This piece carries the thrust bearing of a ball-screw ram and joins the ram's outer tube to its chassis plate. Load: 4,700 N along the axis, in both directions.

All positions run forward from the plate's front face. The plate is 6 mm thick with a 52 mm bore, chamfered to 53 at the front. The bearing, 32 mm across, lies from −2 to 13.9. A flange behind the plate closes the bearing in and clamps the plate, with four M5 screws on a 41.5 mm circle that reach to 4. The tube is 50.8 mm outside, has an M46 x 1.5 thread inside, and ends at 9. A 16 mm screw passes through. A rubber end stop, 32 mm across, stands with its back at 17.5, and a 32 mm nut comes up to it.

Make 2,000 a year, for damp air.

Bearing, plate and tube must share one axis, so this is a turned part in 6061, with pilot and bearing seat cut in one chucking.

The pilot ends 0.5 mm short of the plate's back, so the flange pulls on the plate and not on the holder. A 56 mm collar bears on the plate's front. Outside the bore's chamfer that leaves about 204 mm², or 23 MPa at peak thrust.

When the ram pulls, the bearing pushes on an inner wall 3.6 mm thick. Shear there is 4,700 / (π × 32 × 3.6) = 13 MPa. Its 18 mm hole clears the screw, and its front face backs the end stop in a seat 2 mm deep. Beyond the seat the bore opens to 37 mm, so that the end stop can bulge when it is pressed.

The M46 thread has a 3 mm relief behind it, so the tube seats on the collar. The M5 holes are tapped 11 mm deep and stay clear of that relief.

CAD program (FreeCAD, mm):

```python
"""Bearing holder."""

import math
import FreeCAD as App
import Part
from FreeCAD import Vector

PLATE_T = 6
PITCH = {3: 0.5, 4: 0.7, 5: 0.8, 6: 1, 12: 1.75}
LEAD_IN = 0.5  # chamfer at the mouth of a bore that takes a fit
THRUST_D = 32
THRUST_W = 15.9
THRUST_Z = -2
HOLDER_PILOT_D, HOLDER_COLLAR_D, HOLDER_COLLAR_L, HOLDER_END, HOLDER_THROAT = 52, 56, 9, 23, 18
HOLDER_Z = 0.5 - PLATE_T  # the pilot ends short of the plate's back, so that the flange clamps the plate
FLANGE_BORE = 26
FLANGE_PCD = 41.5
FLANGE_TAP = 11
TUBE_THREAD = 46
RELIEF_W = 3
RELIEF_D = 2.2
REAR_BUFFER = (19, 32)
BUFFER_SEAT = 2
BUFFER_ROOM_D = 37
BUFFER_Z = 17.5
SHOULDER_Z = THRUST_Z + THRUST_W


def tan(degrees):
    return math.tan(math.radians(degrees))


def around(d, count=4, start=45):
    """Even places on a bolt circle."""
    return [(d / 2 * math.cos(math.radians(start + 360 * k / count)), d / 2 * math.sin(math.radians(start + 360 * k / count))) for k in range(count)]


def half_section(*runs):
    """The face of a round piece in the XZ plane, from corners (diameter, z)."""
    corners = [Vector(d / 2, 0, z) for run in runs for d, z in run]
    return Part.Face(Part.makePolygon(corners + corners[:1]))


def revolved(section):
    """The round piece of a half section, about the Z axis."""
    return section.revolve(Vector(0, 0, 0), Vector(0, 0, 1), 360)


def chamfered(d, z0, z1, c0=0.5, c1=0.5):
    """Corners of a diameter from z0 up to z1 with both edges broken; negative chamfers for a bore."""
    return [(d - 2 * c0, z0), *[(d, z0 + abs(c0))] * bool(c0), *[(d, z1 - abs(c1))] * bool(c1), (d - 2 * c1, z1)]


def blind_hole(d, depth, thread=None):
    """The half section of a drilled hole down from z = 0, with its point; thread: (size, length) if it is tapped."""
    mouth = [(thread[0], -thread[1]), (thread[0], 0)] if thread else [(d, 0)]
    return half_section([(0, -depth - d / 2 / tan(70)), (d, -depth)], [(d, -thread[1])] if thread else [], mouth, [(0, 0)])


def tapped_hole(size, length):
    """A blind hole for a coarse thread, drilled two and a half pitches deeper."""
    return revolved(blind_hole(size - PITCH[size], length + 2.5 * PITCH[size], (size, length)))


HOLDER_OUT = [
    *chamfered(HOLDER_PILOT_D - 0.04, HOLDER_Z, 0, 0.5, 0), *chamfered(HOLDER_COLLAR_D, 0, HOLDER_COLLAR_L, 0.3, 1),
    (TUBE_THREAD - RELIEF_D, HOLDER_COLLAR_L), (TUBE_THREAD - RELIEF_D, HOLDER_COLLAR_L + RELIEF_W), *chamfered(TUBE_THREAD, HOLDER_COLLAR_L + RELIEF_W, HOLDER_END, 0, 1)]
HOLDER_SEAT = [*chamfered(THRUST_D, HOLDER_Z, SHOULDER_Z, -LEAD_IN, 0), *chamfered(FLANGE_BORE, SHOULDER_Z, SHOULDER_Z + 0.5, 0, 0), (HOLDER_THROAT, SHOULDER_Z + 0.5)]
HOLDER_FRONT = [
    (HOLDER_THROAT, BUFFER_Z), *chamfered(REAR_BUFFER[1], BUFFER_Z, BUFFER_Z + BUFFER_SEAT, 0, -LEAD_IN), *chamfered(BUFFER_ROOM_D, BUFFER_Z + BUFFER_SEAT, HOLDER_END, 0, -LEAD_IN)]

holder = revolved(half_section(HOLDER_OUT, HOLDER_FRONT[::-1], HOLDER_SEAT[::-1]))
upward = App.Rotation(Vector(1, 0, 0), 180)
holes = [
    tapped_hole(5, FLANGE_TAP).transformed(App.Placement(Vector(x, y, HOLDER_Z), upward).toMatrix())
    for x, y in around(FLANGE_PCD, start=0)]
holder = holder.cut(holes)

result = holder
Part.show(result)
```
